Inside the base box of a noodle machine, a wall must keep water, flour and fingers on the moving carriage's side away from the electrics, and hold two M8 proximity sensors. Measured from the middle of the floor and the wall's front face, the box is 417 mm wide inside, narrowed to 411 by rims 22 mm high, and the lid's underside is 155.5 mm up, with a foam strip 8 mm wide squeezed to 2 mm below it; the sensors sit at x = -38 and 158, 47.5 up, a cable grommet for a 14 mm hole at x = -190, 100 up, and four M4 threads in the floor 11 mm in front, at x = -140, -60, 80 and 180. A rail's foot begins 22 mm in front of the wall, and 400 walls are needed a year.

The wall carries almost no load, but it stands where it gets wet, so I use 1.5 mm 5052 aluminium, which needs no coat. One laser-cut blank gets two bends in opposite directions.

The foot runs 18 mm forward, enough for the M4 screws at 11 mm and still 4 mm short of the rail. The lip runs 14 mm back at 153.5 mm height and gives the 8 mm foam strip a flat seat with its 2 mm gap.

The wall is 415 mm wide and steps in to 409 below 25 mm, so it passes the rims with 1 mm each side. The lip is as wide as the wall, because at 396 mm it would leave 10.5 x 6 mm open at each end under the lid; I ask the foam strip's designer for the same 415 mm. The foot is only 396 mm wide, which keeps it out of the rims' bend radius. The sensor holes are 8.2 mm, so that the sensors can be set along their axis and locked with nuts on both faces.

The sheet alone would stop fingers but not water and flour: the 396 mm foot leaves each end open 7.5 x 4 mm at the floor and lies dry on it, the sides are open by 1 mm, and by 3 mm over the rims, and a 4 mm cable is loose in the grommet's 8 mm bore. So neutral-cure silicone closes them at assembly. Before the lid goes on, it is run along the foot's front edge and ends, into both floor corners up to the top of the rims, and round the cable in its grommet. After it, the side gaps are filled from the rims to the lid, through the box's open front. Those two joints must be cut whenever the lid comes off, and run anew.

CAD program (FreeCAD, mm):

```python
"""Partition. Keeps water, flour and fingers in the carriage's bay away from the electrics, and carries the traverse's two sensors"""

import FreeCAD as App
import Part
from FreeCAD import Vector

SHEET = 1.5
CLEAR = {3: 3.4, 4: 4.5, 5: 5.5, 6: 6.6, 8: 9.0, 10: 11.0}  # clearance holes
BASE_W = 420
BASE_H = 160
PAN_T = 3
PAN_RIM = 25
TOP = BASE_H - PAN_T
PAN_X = BASE_W / 2 - SHEET
GASKET_GAP = 2
PARTITION_Y, PARTITION_FOOT, PARTITION_LIP, PARTITION_W, PARTITION_GAP = -30, 18, 14, 396, 1  # between the carriage's bay and the electrics
PARTITION_SCREWS, STEPPER_LEAD = [(x, PARTITION_Y - 11) for x in (-140, -60, 80, 180)], (-190, 100)  # x, y in its foot; x, z of its grommet
TRAVERSE = (-30, 160)
SLIDE_H = 45
CARRIAGE_X = 0
SHOE, SHOE_X, SHOE_FLAG = (94, 46, 5), -5, (16, 6)
OVERRUN = 5
LIMITS_X = [CARRIAGE_X + SHOE_X + end + k * (SHOE_FLAG[0] / 2 - OVERRUN) for end, k in zip(TRAVERSE, (-1, 1))]
GROMMET = (14, 8, 2)
REAR = Vector(0, 1, 0)


def folded(points, t, width):
    """A sheet t thick with one bend of inside radius t, centred on x = 0; points (y, z) are the end, corner and end of its outer side."""
    p, q, s = [Vector(-width / 2, y, z) for y, z in points]
    a, b = (p - q).normalize(), (s - q).normalize()
    centre = q + (a + b) * (2 * t)
    middle = (a + b).normalize()
    outer = [q + a * (2 * t), centre - middle * (2 * t), q + b * (2 * t)]
    inner = [outer[2] + a * t, centre - middle * t, outer[0] + b * t]
    edges = [
        Part.LineSegment(p, outer[0]).toShape(),
        Part.Arc(*outer).toShape(),
        Part.LineSegment(outer[2], s).toShape(),
        Part.LineSegment(s, s + a * t).toShape(),
        Part.LineSegment(s + a * t, inner[0]).toShape(),
        Part.Arc(*inner).toShape(),
        Part.LineSegment(inner[2], p + b * t).toShape(),
        Part.LineSegment(p + b * t, p).toShape(),
    ]
    return Part.Face(Part.Wire(edges)).extrude(Vector(width, 0, 0))


LIMIT_Z = SLIDE_H + SHOE[2] / 2
PARTITION_H = TOP - SHEET - GASKET_GAP

bend, top = 2 * SHEET + 1, PARTITION_H
low, wide = PAN_X - PAN_T - PARTITION_GAP, PAN_X - PARTITION_GAP
side = [(low, bend), (low, PAN_RIM), (wide, PAN_RIM), (wide, top - bend)]

foot = folded([(SHEET, PAN_RIM), (SHEET, 0), (-PARTITION_FOOT, 0)], SHEET, PARTITION_W)  # clear of the rims' bends; silicone shuts the corners
lip = folded([(PARTITION_LIP, top), (0, top), (0, PAN_RIM)], SHEET, 2 * wide)  # the lip carries foam over the wall's full width
corners = [Vector(x, 0, z) for x, z in side + [(-x, z) for x, z in side[::-1]]]
wall = Part.Face(Part.makePolygon(corners + corners[:1])).extrude(REAR * SHEET)
partition = wall.multiFuse([foot, lip]).removeSplitter()

holes = [Part.makeCylinder(CLEAR[4] / 2, SHEET, Vector(x, y - PARTITION_Y, 0)) for x, y in PARTITION_SCREWS]
holes += [Part.makeCylinder(8.2 / 2, SHEET, Vector(x, 0, LIMIT_Z), REAR) for x in LIMITS_X]
holes.append(Part.makeCylinder(GROMMET[0] / 2, SHEET, Vector(STEPPER_LEAD[0], 0, STEPPER_LEAD[1]), REAR))
partition = partition.cut(holes)

result = partition
Part.show(result)
```
